- Job: the foot of a desk bell. It carries a post with the gong and button on top, and hides the post's fastening.
- Datum: the desk is z = 0, on the bell's vertical axis.
- Post: its round foot, 15 mm across, stands at z = 21.5. An M5 stud runs 13 mm down from there and takes a spring washer (9.2 mm across, 1.2 thick) and a nut (8 mm across flats, 4.7 high). Nothing may touch the desk but the base.
- Loads at the pressed button, z = 120: 250 N straight down, or 150 N at 15° off plumb in any direction, up to 10.5 mm off the axis, without tipping.
- Room: a 105 mm circle on the desk.
- Mass: 250 g at most, in a bell of about 450 g.
- Looks: solid yellow metal with leaf ornament, seen from all sides and polished weekly.
- 3,000 a year.

A 15° slap on the button's middle points at the desk 32 mm out, inside the round foot's 42 mm radius. From the button's edge it points 43 mm out, and only the bell's weight holds it. The square's corners reach 93.3 mm across, inside the circle.

Sand-cast brass CC754S suits 3,000 ornamented pieces without steel dies, and polish cannot wear through it. Solid, the dome alone would weigh about 450 g, so a core leaves a 3 mm wall and a foot ring 3 mm wide.

A boss under the seat gives the washer a flat face at z = 16.5. Metal, washer and nut take 10.9 mm of the 13 mm stud. The stud hole is 5.5 mm. Foot, boss and seat are milled.

The leaves are low and rounded, and the corner panels have 1.5° of draft, so the pattern lifts out. Tipping from an edge slap and the dome's strength around the seat are to be tested.

The part in CadQuery (millimetres):

```python
"""Base."""

from math import cos, hypot, pi, radians, sin, sqrt, tan
import cadquery as cq

BASE_R, SQUARE_HALF = 42, 33
DOME_R, DOME_TOP, DOME_FOOT = 48, 21, 35
SEAT_R, SEAT_FOOT, SEAT_Z = 7.5, 9, 21.5
RIM_W, RIM_H, RIM_SIDE = 1.5, 2.8, 2.1
RING_IN, RING_R, RING_H = 34.5, 37.3, 6.2
CORNER_SLOPE, PANEL_DRAFT = 0.25, 1.5
RELIEF, PANEL_FLOOR, PILLOW_H = 1.2, 0.2, 0.9
RIB_D, RIB_STEP, RIBS = 1.1, 2.5, 27  # ribs of one side's border, and degrees between them
BASE_WALL, FOOT_W, FOOT_STEP = 3, 3, (36, 2.6)  # hollow underside
BOSS_R, BOSS_Z, BOSS_FILLET = 7, 16.5, 2  # seat of the lock washer
STUD_HOLE = 5.5
PANEL_OUT = (16.3, (23.5, 18.2), (SQUARE_HALF, 16))
PANEL_IN = (18.6, (24, 20), (30, 19.4))
PILLOW = (20.6, (24.5, 21.5), (28.5, 21.1))
MIDDLE_LEAF = ([(32, 0), (9.5, 0)], 2.3, 1.5, 2.2)
PAIRED_LEAVES = [
    ([(30, 1.7), (21, 3.2), (13.5, 5.6)], 2.1, 1.4, 2.2),  # side leaf of the fan
    ([(32, 1.5), (29.3, 4.3), (27.6, 9)], 1.6, 1.2, 2),  # sepal at the fan's root
    ([(30.4, 9.2), (26.5, 12.4), (21.3, 12.6)], 1.5, 1.1, 1),  # leaf inside the scroll
    ([(33.4, 3), (31.8, 10.5), (28.3, 14.6), (24, 15.8), (19.8, 14.2), (18, 10.6), (19.6, 7.9), (22.6, 7.7), (24.6, 9.8)], 1.1, 1.3, 0),  # scroll
    ([(6.4, 5.2), (17.4, 16.2)], 0.7, 0.8, 0),  # half of the double rib on the diagonal
]
SCROLL_EYE, SCROLL_EYE_R, SCROLL_EYE_H = (22.2, 9.7), 1.7, 1.2
STAR = [([(21, 21), (28.3, 28.3)], 1.3, 1.7, 1), ([(28.2, 21.6), (24.9, 24.9), (21.6, 28.2)], 1.3, 1.5, 1)]
LEAF_ROOT = 2.5  # half depth of a leaf's oval section


def ground(r):
    """Height of the base under its ornament: the dome, then the slope of the corners."""
    return DOME_TOP - DOME_R + sqrt(DOME_R**2 - min(r, DOME_FOOT) ** 2) - CORNER_SLOPE * max(r - DOME_FOOT, 0)


def ground_body(lift):
    """All that lies under the ground, raised by lift."""
    edge, middle = 1.5 * SQUARE_HALF, DOME_FOOT / 2
    return (
        cq.Workplane("XZ")
        .moveTo(0, DOME_TOP + lift)
        .threePointArc((middle, ground(middle) + lift), (DOME_FOOT, ground(DOME_FOOT) + lift))
        .lineTo(edge, ground(edge) + lift)
        .lineTo(edge, 0)
        .lineTo(0, 0)
        .close()
        .revolve()
    )


def panel(outline, lift, over=False):
    """A corner outline drawn up with draft: what of it lies under the raised ground, or over it."""
    tip, hollow, end = outline
    profile = (
        cq.Workplane("XY")
        .moveTo(tip, tip)
        .threePointArc(hollow, end)
        .lineTo(end[0], end[0])
        .lineTo(end[1], end[0])
        .threePointArc(hollow[::-1], (tip, tip))
        .close()
    )
    if not over:
        return profile.extrude(DOME_TOP, taper=PANEL_DRAFT).intersect(ground_body(lift)).val()

    # widens upwards with sharp corners
    foot = profile.val()
    top = foot.offset2D(DOME_TOP * tan(radians(PANEL_DRAFT)), "intersection")[0]
    prism = cq.Solid.makeLoft([foot, top.moved(cq.Location(cq.Vector(0, 0, DOME_TOP)))])
    return cq.Workplane(obj=prism).cut(ground_body(lift)).val()


def leaf(points, half_width, height, belly):
    """A rounded leaf or band that lies on the ground and sinks into it at both ends."""
    spine, steps = cq.Edge.makeSpline([cq.Vector(*p) for p in points]), 10 + 2 * len(points)
    sections = []
    for step in range(steps + 1):
        t = (1 - cos(pi * step / steps)) / 2
        swell = 0.1 + 0.9 * abs(sin(pi * t ** (belly or 1))) ** (0.5 if belly else 0.25)
        place = spine.positionAt(t)
        top = ground(place.Length) + height * (1.25 * swell - 0.25)
        sections.append(
            cq.Wire.makeEllipse(
                LEAF_ROOT,
                half_width * swell,
                place + cq.Vector(0, 0, top - LEAF_ROOT),
                spine.tangentAt(t),
                cq.Vector(0, 0, -1),
            )
        )
    return cq.Solid.makeLoft(sections)


def base_hollow(boss_z):
    """The room under the dome, with the washer's boss at that height."""
    room_r, centre_z = DOME_R - BASE_WALL, DOME_TOP - DOME_R

    # fillet between the boss's 45 degree flank and the dome
    reach = room_r - BOSS_FILLET
    shift = centre_z + BOSS_R - BOSS_Z + BOSS_FILLET * sqrt(2)
    rise = (sqrt(2 * reach**2 - shift**2) - shift) / 2
    fillet_x, fillet_z = rise + shift, rise + centre_z
    flank = (fillet_x - BOSS_FILLET / sqrt(2), fillet_z + BOSS_FILLET / sqrt(2))
    dome_start = (fillet_x * room_r / reach, centre_z + rise * room_r / reach)
    way_x = (flank[0] + dome_start[0]) / 2 - fillet_x
    way_z = (flank[1] + dome_start[1]) / 2 - fillet_z
    way = BOSS_FILLET / hypot(way_x, way_z)
    fillet_middle = (fillet_x + way * way_x, fillet_z + way * way_z)

    # where the dome meets the slope that runs down to the foot
    slope = (FOOT_STEP[1] - DOME_TOP / 2) / FOOT_STEP[0]
    drop = DOME_TOP / 2 - centre_z
    a, b, c = 1 + slope**2, slope * drop, drop**2 - room_r**2
    dome_end_x = (sqrt(b**2 - a * c) - b) / a
    dome_end = (dome_end_x, DOME_TOP / 2 + slope * dome_end_x)
    middle_x = (dome_start[0] + dome_end_x) / 2
    dome_middle = (middle_x, centre_z + sqrt(room_r**2 - middle_x**2))

    return (
        cq.Workplane("XZ")
        .moveTo(0, 0)
        .lineTo(BASE_R - FOOT_W, 0)
        .lineTo(*FOOT_STEP)
        .lineTo(*dome_end)
        .threePointArc(dome_middle, dome_start)
        .threePointArc(fillet_middle, flank)
        .lineTo(BOSS_R + boss_z - BOSS_Z, boss_z)
        .lineTo(0, boss_z)
        .close()
        .revolve()
    )


def turned(piece, angle):
    """The piece turned about the base's axis."""
    return piece.moved(cq.Location(cq.Vector(0, 0, 0), cq.Vector(0, 0, 1), angle))


def on_four_sides(*pieces):
    """The pieces repeated on all four sides of the base."""
    return cq.Workplane("XY").newObject([turned(piece, 90 * side) for side in range(4) for piece in pieces])


cove_top, cove_foot = (RING_R + 0.1, RING_H - 1), (BASE_R - RIM_W - 0.1, RIM_H - 0.5)
cove = cq.Vector(cove_foot[0] - cove_top[0], 0, cove_foot[1] - cove_top[1])
rib_plane = cq.Plane(
    origin=cq.Vector(cove_top[0], 0, cove_top[1] - 0.1) + cove * 0.5,
    xDir=cq.Vector(cove.z, 0, -cove.x),
    normal=cove,
)
rib = cq.Workplane(rib_plane).cylinder(cove.Length + 1.2, RIB_D / 2).val()
ribs = [turned(rib, RIB_STEP * (i - (RIBS - 1) / 2)) for i in range(RIBS)]

paired = [leaf(*sizes) for sizes in PAIRED_LEAVES]
eye_z = ground(hypot(*SCROLL_EYE)) + SCROLL_EYE_H - SCROLL_EYE_R
paired.append(cq.Workplane("XY", origin=(*SCROLL_EYE, eye_z)).sphere(SCROLL_EYE_R).val())
leaves = [leaf(*MIDDLE_LEAF), *paired, *(piece.mirror("XZ") for piece in paired), *(leaf(*sizes) for sizes in STAR)]

dome_middle = (SEAT_FOOT + RING_IN) / 2
base = (
    cq.Workplane("XZ")
    .moveTo(BASE_R - 0.1, RIM_SIDE)
    .lineTo(BASE_R, 0)
    .lineTo(0, 0)
    .lineTo(0, SEAT_Z)
    .lineTo(SEAT_R, SEAT_Z)
    .lineTo(SEAT_FOOT, ground(SEAT_FOOT))
    .threePointArc((dome_middle, ground(dome_middle)), (RING_IN, ground(RING_IN)))
    .lineTo(RING_R, RING_H)
    .lineTo(*cove_top)
    .lineTo(*cove_foot)
    .threePointArc((BASE_R - RIM_W / 2, RIM_H), (BASE_R - 0.1, RIM_SIDE))
    .close()
    .revolve()
)
below = cq.Workplane("XY").rect(4 * BASE_R, 4 * BASE_R).extrude(-SEAT_Z)
base = (
    base.union(on_four_sides(*ribs))
    .union(on_four_sides(panel(PANEL_OUT, RELIEF)))
    .cut(on_four_sides(panel(PANEL_IN, PANEL_FLOOR, over=True)))
    .union(on_four_sides(panel(PILLOW, PILLOW_H), *leaves))
    .cut(below)
    .cut(base_hollow(BOSS_Z))
    .cut(cq.Workplane("XY").circle(STUD_HOLE / 2).extrude(SEAT_Z))
)

result = base
```
